- Job: join an alumina tube to a copper end plate, vacuum-tight, and carry 120 A rms at 13.56 MHz between plate and tube end. The current keeps to the outer 0.02 mm or so of the copper: it runs up the collar's outside, round the flare at the ceramic, and back down the inside to the electrodes.
- Datum: the ceramic's shoulder, z = 0. The shoulder is flat out to 64.4 mm diameter. Inside it a land of 58.35 mm diameter stands 2.5 mm into the collar.
- The end plate's rim, 60 mm in diameter, lies at z = 16. Its 58.35 mm spigot reaches 3 mm back into the collar.
- Both joints are brazed near 800 °C. On cooling the alumina shrinks by about 8 millionths per kelvin, and it must not crack.
- Vacuum inside, one atmosphere outside.
- Quantity: 2,000 a year.

Oxygen-free copper suits the current and the furnace, but it shrinks about 0.53 mm more than the ceramic across 58.4 mm. The collar therefore has to give way. A 0.8 mm wall yields, with 10.5 mm of it free between the ceramic's land and the plate's spigot. Air pressure puts only 0.101 × 30/0.8 = 3.8 MPa into it.

At 2,000 a year it is spun as a flared cup from 1 mm sheet. The lathe then bores it to 58.4 mm and faces the flare, which gives both brazed joints true surfaces. The flare is 64.4 mm across and matches the ceramic's flat. Its bend has a 1 mm outside radius and keeps the full 1 mm of sheet at its middle, and a flat ring about 2 mm wide remains for the filler.

The model, in CadQuery:

```python
"""Lower collar. Its flare at z = 0 is brazed to the ceramic, and yields as they cool."""

import cadquery as cq

CERAMIC_Z = 21
COLLAR_D, FLARE_D, FLARE_R = 60, 64.4, 1
COLLAR_T, COLLAR_SHEET = 0.8, 1  # spun, then bored and faced to its wall
COLLAR_BORE = COLLAR_D - 2 * COLLAR_T
BASE_RIM = 5
LOWER_COLLAR_L = CERAMIC_Z - BASE_RIM


def barrel(d, z0, z1):
    """A round step or bore on the piece's axis."""
    return cq.Workplane("XY", origin=(0, 0, z0)).circle(d / 2).extrude(z1 - z0)


length = LOWER_COLLAR_L

spun, under = COLLAR_D - 2 * COLLAR_SHEET, COLLAR_T - COLLAR_SHEET
collar = (
    barrel(COLLAR_D, under, length)
    .union(barrel(FLARE_D, under, COLLAR_T))
    .cut(barrel(spun, under, length))
)
collar = collar.edges(cq.selectors.RadiusNthSelector(1)).edges("<Z").fillet(FLARE_R)
collar = (
    collar.faces("<Z")
    .edges(cq.selectors.RadiusNthSelector(0))
    .fillet(FLARE_R + COLLAR_SHEET)
)
collar = collar.cut(barrel(COLLAR_BORE, under, length)).cut(barrel(2 * FLARE_D, under, 0))

result = collar
```
